Rain must stay out of a drone's light where its plastic cover meets an aluminium pan. The cover's rim is a rounded square of 61 x 68 mm with a wall of 1.2 to 1.4 mm, and is held 1.2 mm above the pan's flat face; the pan has the same outline to within 0.1 mm, but its edge is rounded to a 1.5 mm radius, so the rim stands over the curve. Inside, a lamp board begins 3.4 mm from the outline midway along the sides and 2.8 mm from it where the long sides turn into the corners, the metal reaches 60 °C, and the yearly need is 40,000.

The rim stands over the pan's rounded edge, where the metal falls away, so a flat ring would have nothing under its outer half. This ring is shaped to the pan: its underside follows the curve down, so the rim presses on backed rubber over most of its width. The same shape centres the ring on the pan during assembly.

Silicone stands the 60 °C and the weather, and stays soft on cold nights. It is pressed in a mould that parts on the ring's sides, which keeps flash off the two sealing faces.

Over the flat face the ring is 1.5 mm thick, and the 1.2 mm gap squeezes it by a fifth. Midway along the sides it is 2.2 mm wide, from 0.1 to 2.3 mm inside the outline; at the corners it widens to 2.5 mm. That lies under all but the outer 0.1 mm of the rim. It leaves 1.1 mm to the board midway along the sides, but only 0.4 mm where the long sides turn into the corners. The upper edges are rounded by 0.4 mm.

The part in CadQuery (millimetres):

```python
"""Cover seal. Sits on the heat spreader's round shoulder, and is squeezed by a fifth under a light cover's rim"""

import math
import cadquery as cq

DRAFT = 1
FACET_TOP = (36, 56)  # degrees round the outline at which a side stops and an end begins
COVER_HALF = (30.5, 34)
COVER_FULL = 3.2
GASKET = 1.5
SEAL_INSETS = (0.1, 2.3)
SPREADER, SPREADER_HIGH, SPREADER_BEND, SPREADER_OUT, SPREADER_GAP = 0.5, 10, 1.5, 0.2, 0.3  # a pan whose skirt stands in the open air under each cover's rim
LIGHT_RISE = SPREADER_HIGH - SPREADER


def tan(degrees):
    return math.tan(math.radians(degrees))


def polar(r, degrees):
    return r * math.cos(math.radians(degrees)), r * math.sin(math.radians(degrees))


def squircle(half, z, inset=0):
    """The covers' rounded square, in eight edges: a side, a corner, an end, a corner and so on."""
    a, b = half[0] - inset, half[1] - inset

    def at(degrees):
        c, s = polar(1, degrees)
        r = (abs(c / a) ** COVER_FULL + abs(s / b) ** COVER_FULL) ** (-1 / COVER_FULL)
        return cq.Vector(r * c, r * s, z)

    p, q = FACET_TOP
    marks = [-p, p, q, 180 - q, 180 - p, 180 + p, 180 + q, 360 - q, 360 - p]
    return cq.Wire.assembleEdges(
        [
            cq.Edge.makeSpline(
                [at(u + (v - u) * k / 8) for k in range(9)],
                tangents=[at(t + 0.01) - at(t - 0.01) for t in (u, v)],
            )
            for u, v in zip(marks, marks[1:])
        ]
    )


def frustum(*wires):
    return cq.Solid.makeLoft(list(wires), True)


def spreader_body():
    """The heat spreader as a solid; z = 0 is the inside of its face."""
    low, high = SPREADER_GAP - LIGHT_RISE, SPREADER
    body = frustum(*(squircle(COVER_HALF, z, (z + LIGHT_RISE) * tan(DRAFT) - SPREADER_OUT) for z in (low, high)))
    return cq.Workplane(obj=body).faces(">Z").edges().fillet(SPREADER_BEND)


outer, inner = (squircle(COVER_HALF, 0, inset) for inset in SEAL_INSETS)
seal = (
    cq.Workplane("XY")
    .newObject([outer, inner])
    .toPending()
    .extrude(SPREADER + GASKET)
    .faces(">Z")
    .edges()
    .fillet(0.4)
    .cut(spreader_body())
)

result = seal
```
